This tank closes one end of the air side of an aluminium cooler core and connects it to a pipe. Each cooler takes two, so 400 a year.

The core's end face is 600 x 90 mm. From the middle of that face, x along the 600:

- Six air passages, each 6 wide and 66 high, at x = 105 to 255 in steps of 30.
- The neighbouring oil tank ends at x = 60. It is welded on all round, and the torch needs 30 mm beside it.
- The pipe has a G1 male thread, 18 mm long, at x = 138 on the middle of the 90. It points straight away from the core and seats 55 mm from its face.
- A mounting rail lies against the core's side at x = 300. Two M8 bolts come through it, 27.5 mm from the end face and 22 mm either side of the middle.

Air reaches 17.6 bar and about 85 °C. The bolts of each tank carry roughly 8 kg of cooler.

The tank must hold pressure, take threads and be welded to aluminium. A block of 6061 does all three. It is sawn from 90 x 55 bar, 210 mm long, from x = 90 to 300, and its pocket is milled from the core's side. A casting could leak through its pores, and a folded box would need bosses.

The pocket is 174 x 70 mm and 35 mm deep, with 10 mm corners, and it covers all six passages. Its walls differ because their jobs do:

- 20 mm towards the pipe, for the 18 mm thread.
- 28 mm at the rail, because the M8 holes run about 22 mm deep with their drill points and must stay blind.
- 10 mm along the sides and 8 mm beside the oil tank, where there is only pressure.

Across the 70 mm pocket the outer wall sees about 0.5 x 1.76 x 70² / 20² = 11 MPa. That is low enough for 6061 softened by welding.

The tank lies flush with the core on three sides. Square edges there would leave the weld no groove to fill, and at x = 300 its bead would hold the rail off. So these three edges have a bevel of 7 mm at 45° where they meet the core, milled along with the pocket. It leaves 3 mm of the 10 mm side walls to stand on the core. The bead under the rail is ground flush before the rail goes on. The fourth edge, beside the oil tank, takes a fillet weld on the core's face.

The part in FreeCAD (millimetres):

```python
"""Aftercooler tank."""

import FreeCAD as App
import Part
from FreeCAD import Vector

OUTLET_X = 768
COOLER_X = 630
CORE_W = 600
CORE_T = 90
TANK_D = 55
TANK_WALL = 20
TANK_END_WALL = 28
TANK_INNER_WALL = 8
WELD_BEVEL = 7  # on the three edges that lie flush with the core
COOLER_SPLIT, TORCH_GAP = 75, 30  # oil and air have tanks of their own, each welded all round
AIR_TANK = (COOLER_SPLIT + TORCH_GAP / 2, CORE_W / 2)
G1 = 33.25  # ISO 228
TAP_DRILL = {4: 3.3, 5: 4.2, 6: 5, 8: 6.8, 10: 8.5, 12: 10.2, 16: 14}
PITCH = {4: 0.7, 5: 0.8, 6: 1, 8: 1.25, 10: 1.5, 12: 1.75, 16: 2}


def tapped(d, depth, place, way):
    """Metric threads; blind ones are drilled three pitches deeper."""
    r = TAP_DRILL[d] / 2
    drilled = depth + 3 * PITCH[d]
    thread = Part.makeCylinder(d / 2, depth, place, way)
    core = Part.makeCylinder(r, drilled, place, way)
    point = Part.makeCone(r, 0, 0.6 * r, place + way * drilled, way)
    return [thread, core, point]


TANK_AIR = Vector(OUTLET_X - COOLER_X, 0, TANK_D)
TANK_HOLES = [Vector(CORE_W / 2, y, TANK_D / 2) for y in (-22, 22)]
AIR_TANK_ROOM = (AIR_TANK[0] + TANK_INNER_WALL, AIR_TANK[1] - TANK_END_WALL)


def tank_room(start, end):
    width = CORE_T - 20
    room = Part.makeBox(end - start, width, TANK_D - TANK_WALL, Vector(start, -width / 2, 0))
    corners = [e for e in room.Edges if abs(e.Vertexes[0].Z - e.Vertexes[1].Z) > 1]
    return room.makeFillet(10, corners)


def make_aftercooler_tank():
    start, end = AIR_TANK
    tank = Part.makeBox(end - start, CORE_T, TANK_D, Vector(start, -CORE_T / 2, 0))
    flush = [e for e in tank.Edges if e.BoundBox.ZMax < 1 and e.BoundBox.XMax > start + 1]
    tank = tank.makeChamfer(WELD_BEVEL, flush)
    tank = tank.cut(tank_room(*AIR_TANK_ROOM))
    tank = tank.cut(Part.makeCylinder(G1 / 2, TANK_WALL, TANK_AIR, Vector(0, 0, -1)))
    for place in TANK_HOLES:
        for tool in tapped(8, 16, place, Vector(-1, 0, 0)):
            tank = tank.cut(tool)
    return tank.removeSplitter()


result = make_aftercooler_tank()
Part.show(result)
```
